One body is wanted for the five directional valves of a model excavator's hydraulics, 60 a year. Oil is at 4 MPa, 5 at most.

The valves are rotary spools of 9.98 mm diameter, parallel and 23 mm apart, each held between collars 36.4 mm apart. Near each end a spool carries a 7 x 1.5 mm O-ring that seals it in its bore; the grooves lie 14.5 to 16.5 mm from its middle, and their floor is 7.5 mm in diameter. Each spool takes pressure from a groove 9 mm to one side of its middle and returns oil to a groove 9 mm to the other side. Its two work ports open at its middle, one up and one down, to M5 hose fittings with 5 mm of thread.

Supply and return lines join at the ends by M8 fittings with 8 mm of thread. An M5 pressure gauge and an M8 relief valve stand on top and must see supply pressure. The body rests on two posts with M4 screws, in line with the spools' middles and 15 mm beyond the outer spools.

Leakage past a shut spool lets the load sink, so keep it small.

Sinking loads decide this part: the spools need true, smooth bores. I mill the block from brass C360, which cuts cleanly and is a good partner for stainless spools, and ream the five bores to 10 mm. That leaves 0.02 mm of play on the diameter. Sharp mouths would cut the O-rings, which are about 10.4 mm across in their grooves and so 0.4 mm too wide to slip in. So both mouths of each bore have a lead-in 1 mm long at 20 degrees to the axis, which opens them to 10.7 mm. It ends 0.5 mm short of the groove, so the O-ring still seals in the reamed bore.

Two long galleries cross all the bores, 9 mm either side of the middle, exactly where the spools have their grooves. So ten connections come from two holes. They are 6.75 mm across and 142 mm long, so I drill them from both ends, and each end is tapped M8, 10 mm deep.

The work ports are one M5 hole straight down through each bore. The block is 22 mm high, which leaves 6 mm above and below the bore for the fittings' 5 mm of thread.

Gauge and relief valve stand over the pressure gallery, midway between spools, where there is 13 mm of solid metal between the bores. Two 4.5 mm holes take the mounting screws.

CAD program (build123d, mm):

```python
"""Valve block. Five rotary valves between a pressure gallery and a return gallery; each has one port above and one below."""

from math import acos, sin, tan
from build123d import *

PITCH = {1.6: 0.35, 2: 0.4, 2.5: 0.45, 3: 0.5, 4: 0.7, 5: 0.8, 6: 1, 8: 1.25}
CLEAR = {1.6: 1.8, 2: 2.4, 2.5: 2.9, 3: 3.4, 4: 4.5, 5: 5.5}
SIDES = (-1, 1)  # toward -x the pressure gallery, toward +x the return gallery
RIGHT = (0, 1, 0)
CUT = Mode.SUBTRACT
VALVE_X = 180
VALVE_LENGTH = 36
VALVE_Y = (-114, 28)
VALVE_HIGH = 22
SPOOL_YS = [-89 + 23 * k for k in range(5)]
SPOOL_D = 10
LEAD_IN, MOUTH_D = 1, 10.73  # the bores open at 20 degrees to their axis, so that the O-rings slip in uncut
GALLERY_OFF = 9
VALVE_POSTS = [(VALVE_X, VALVE_Y[0] + 10), (VALVE_X, VALVE_Y[1] - 10)]
GAUGE_Y = -77.5
RELIEF_Y = -54.5


def plan(z=0):
    """A plane seen from above: sketches are (x, y), and grow toward +z."""
    return Plane.XY.offset(z)


def side(y=0):
    """A plane seen from the left: sketches are (x, z), and grow toward -y."""
    return Plane.XZ.offset(-y)


def across(x=0):
    """A plane seen from behind: sketches are (y, z), and grow toward +x."""
    return Plane.YZ.offset(x)


def rounded_path(points, radii, closed):
    """The edges through the points, each corner rounded by its radius."""
    points, runs = [Vector(p) for p in points], []
    for k, (p, r) in enumerate(zip(points, radii)):
        if not r or not closed and k in (0, len(points) - 1):
            runs.append((p, None, p))
            continue
        a, b = (points[k - 1] - p).normalized(), (points[(k + 1) % len(points)] - p).normalized()
        half = acos(a.dot(b)) / 2
        runs.append((p + a * (r / tan(half)), p + (a + b).normalized() * (r / sin(half) - r), p + b * (r / tan(half))))
    edges = []
    for k, (start, middle, end) in enumerate(runs):
        if middle is not None:
            edges.append(Edge.make_three_point_arc(start, middle, end))
        onward = runs[(k + 1) % len(runs)][0]
        if (closed or k < len(runs) - 1) and (onward - end).length > 1e-6:
            edges.append(Edge.make_line(end, onward))
    return edges


def outline(points, plane=Plane.XY, radius=0):
    """A face through corners (u, v) or (u, v, radius)."""
    if sum(a[0] * b[1] - b[0] * a[1] for a, b in zip(points, [*points[1:], points[0]])) < 0:
        points = points[::-1]
    return plane * Face(Wire(rounded_path([p[:2] for p in points], [p[2] if len(p) > 2 else radius for p in points], True)))


def window(u0, u1, v0, v1, plane=Plane.XY, radius=0):
    return outline([(u0, v0), (u1, v0), (u1, v1), (u0, v1)], plane, radius)


def discs(d, centres, plane=Plane.XY):
    return [plane * Pos(*c) * Face(Wire.make_circle(d / 2)) for c in centres]


def slab(faces, thickness, mode=Mode.ADD):
    """Extrudes equally to both sides of the sketch."""
    extrude(faces, thickness / 2, both=True, mode=mode)


def block(x0, x1, y0, y1, z0, z1, radius=0, mode=Mode.ADD):
    extrude(window(x0, x1, y0, y1, plan(z0), radius), z1 - z0, mode=mode)


def drill(d, centres, plane=Plane.XY, depth=None):
    """Holes into the face that the plane looks out of; without a depth, right through."""
    if depth:
        extrude(discs(d, centres, plane), -depth, mode=CUT)
    else:
        slab(discs(d, centres, plane), 1400, CUT)


def layer(faces, y0, y1, mode=Mode.ADD):
    """Extrudes side sketches, drawn at y = 0, from y0 to y1."""
    extrude([Pos(0, y0, 0) * f for f in (faces if isinstance(faces, list) else [faces])], y1 - y0, dir=RIGHT, mode=mode)


(y0, y1), half, top = VALVE_Y, VALVE_LENGTH / 2, VALVE_HIGH / 2
galleries = [(s * GALLERY_OFF, 0) for s in SIDES]
with BuildPart() as valve:
    block(-half, half, y0, y1, -top, top)
    drill(SPOOL_D, [(y, 0) for y in SPOOL_YS], across())
    for y in SPOOL_YS:
        for s in SIDES:
            lead_in = [(s * half, y), (s * half, y + MOUTH_D / 2), (s * (half - LEAD_IN), y + SPOOL_D / 2), (s * (half - LEAD_IN), y)]
            revolve(outline(lead_in), Axis((0, y, 0), (1, 0, 0)), mode=CUT)
    drill(8 - PITCH[8], galleries, side())
    layer(discs(8, galleries, side()), y0, y0 + 10, CUT)
    layer(discs(8, galleries, side()), y1 - 10, y1, CUT)
    drill(5, [(0, y) for y in SPOOL_YS])
    for d, y in ((5, GAUGE_Y), (8, RELIEF_Y)):
        drill(d, [(-GALLERY_OFF, y)], plan(top), 7)
        drill(d - PITCH[d], [(-GALLERY_OFF, y)], plan(top), top)
    drill(CLEAR[4], [(0, y) for _, y in VALVE_POSTS])

result = valve.part
```
